Light curtains hang on a tube frame that rides with a fast gantry. Short square tubes, 30 x 30 x 3 mm, join the frame to the gantry's sheet housing. We need the end piece that is welded to such a tube and pulled against the housing.

Take the tube's axis as centre. The housing wall is 2 mm thick and has a 9 mm hole on that axis. An M8 x 10 button screw comes through from inside; nobody can hold a nut on your side, because the tube is in the way. The wall is flat for 25 mm sideways to the nearest edge of the housing, and the piece should not overhang it. Below the lower rear tubes it is flat for only 19 mm, then the sheet bends outward into a ledge; the piece should not ride up on that bend.

Braking pulls along the screw with up to 250 N, many times an hour. A machine has eight, which makes 240 a year.

With the tube covering the back, the thread has to be in the piece itself. It is a small S235 plate, 40 x 38 mm and 8 thick, laser-cut and tapped M8 through the middle.

The thickness follows from the screw: 10 mm less the 2 mm wall leaves 8 mm, so the thread is used over its full depth and the screw ends flush. That is one diameter of engagement, ample for 250 N.

In plan the plate stands out 5 mm beyond the tube on two sides and 4 mm on the others, which gives the fillet weld a ledge all round. It also spreads the clamping over more of the thin wall than the tube's end would. Its half-width of 20 mm stays 5 mm inside the housing's edge. The 38 mm side stands upright: its half, 19 mm, just reaches the start of the bend, so the plate must not be welded on a quarter turn round. The corners are rounded to 3 mm.

The model, in build123d:

```python
"""Stub foot."""

from build123d import *

STUB_FOOT = (40, 38, 8)


def row(pitch, count, centre=0):
    return [centre + pitch * (k - (count - 1) / 2) for k in range(count)]


def outline(*points):
    """A closed sketch through the points; a third number rounds that corner."""
    with BuildSketch() as shape:
        with BuildLine():
            Polyline(*[p[:2] for p in points], close=True)
        make_face()
        for p in points:
            if len(p) > 2:
                fillet(shape.vertices().sort_by_distance((p[0], p[1], 0))[0], p[2])
    return shape.sketch


def window(x, y, radius=4):
    """A rounded rectangle between two pairs of limits."""
    return outline((x[0], y[0], radius), (x[1], y[0], radius), (x[1], y[1], radius), (x[0], y[1], radius))


with BuildPart() as foot:
    extrude(window(row(STUB_FOOT[0], 2), row(STUB_FOOT[1], 2), 3), amount=STUB_FOOT[2])
    Hole(4)

result = foot.part
```
